Every valve set needs a plate that shows its ratings, fixed to the lid of the switch box. The text is marked on it afterwards and needs a clear length of at least 35 mm.

The lid's roof is a cone, and the plate gets a raised land on it. The land is arched to a radius of 87 mm, with the axis of the arch running down the slope. Seen square to the slope, the land is a curved band about 17 mm wide. Its centre line is an arc of 68 mm radius about a point up the slope, and the band runs at least 28 mm along it to each side of the middle. Two blind holes, 2.5 mm across and 2.7 mm deep, lie on that arc, 18° either side of the middle.

The plate carries no load, but it is hosed down for years and must stay readable. Quantity: 3,000 a year.

Stainless 304 needs no coating that could peel under the hose. The plate is laser-cut from 0.5 mm sheet, rolled and tumbled.

It is rolled to the land's own 87 mm radius. A flat plate touching in the middle would stand 21² / (2 × 87) = 2.5 mm off the land at the holes, and water and dirt would collect behind it.

The outline follows the land's 68 mm arc, so its long edges run parallel to the land's. At 14 mm wide it leaves a margin of at least 1 mm on each side. It spans 22° either side of the middle, about 52 mm along the arc, and its corners are rounded to 2 mm.

Two grooved drive studs hold it. Their holes in the plate are 2.8 mm, which gives the 2.5 mm studs a little play, and the 4.6 mm heads still cover them. The holes are 42 mm apart, which leaves about 37 mm between the heads for the text.

The part in build123d (millimetres):

```python
"""Rating plate."""

from math import asin, cos, degrees, radians, sin, tan
from build123d import *

CUT, KEEP = Mode.SUBTRACT, Mode.INTERSECT
PLATE_T = 0.5
PLATE_W = 14
PLATE_ROLL = 87
PLATE_ARC, PLATE_SPREAD, RIVET_SPREAD = 68, 22, 18


def polar(r, angle):
    return r * cos(radians(angle)), r * sin(radians(angle))


def outline(points, mode=Mode.ADD):
    """A polygon in the open sketch; a third number rounds that corner."""
    with BuildSketch() as shape:
        Polygon(*[p[:2] for p in points], align=None)
        for x, y, r in (p for p in points if len(p) == 3):
            fillet(shape.vertices().sort_by_distance((x, y, 0))[0], r)
    add(shape.sketch, mode=mode)


def turned(points, plane=Plane.XZ, mode=Mode.ADD, arc=360):
    """Revolves (radius, height) points about the plane's y axis."""
    with BuildSketch(plane) as section:
        outline(points)
    revolve(section.sketch, Axis(plane.origin, plane.y_dir), arc, mode=mode)


def turned_at(points, at, plane, mode):
    """The same turned feature at several places on a plane."""
    with BuildPart() as feature:
        turned(points)
    add([plane.location * Pos(*p) * feature.part for p in at], mode=mode)


def rod(d, start, end, at=((0, 0),), plane=Plane.XY, taper=0, mode=Mode.ADD):
    """Round bosses or holes along the plane's normal; they narrow from start to end."""
    tip = d / 2 - abs(end - start) * tan(radians(taper))
    turned_at([(0, start), (d / 2, start), (tip, end), (0, end)], at, plane, mode)


UP_Y = Plane((0, 0, 0), (1, 0, 0), (0, 1, 0))  # looks along +y


def plate_point(angle, out=0):
    """A point of the rating plate, seen square to the roof: so many degrees along its arc, and so far down the slope."""
    u, v = polar(PLATE_ARC + out, angle)
    return v, PLATE_ARC - u


def plate_outline(point=plate_point):
    inner, outer = ([point(side * PLATE_SPREAD, out) for side in (-1, 0, 1)] for out in (-PLATE_W / 2, PLATE_W / 2))
    with BuildSketch() as shape:
        with BuildLine():
            ThreePointArc(*inner)
            ThreePointArc(*outer)
            Line(inner[0], outer[0])
            Line(inner[2], outer[2])
        make_face()
        fillet(shape.vertices(), 2)
    return shape.sketch


def rivet_seats():
    """On the rating plate, in its own frame."""
    return [Pos(0, y, -PLATE_ROLL) * Rot(0, degrees(asin(x / PLATE_ROLL)), 0) * Pos(0, 0, PLATE_ROLL + PLATE_T) for x, y in map(plate_point, (-RIVET_SPREAD, RIVET_SPREAD))]


with BuildPart() as plate:
    rod(2 * (PLATE_ROLL + PLATE_T), -PLATE_W, PLATE_W, [(0, PLATE_ROLL)], UP_Y)
    rod(2 * PLATE_ROLL, -PLATE_W, PLATE_W, [(0, PLATE_ROLL)], UP_Y, mode=CUT)
    extrude(plate_outline(), PLATE_W, both=True, mode=KEEP)
    for seat in rivet_seats():
        rod(2.8, -1, 1, plane=Plane(seat), mode=CUT)

result = plate.part
```
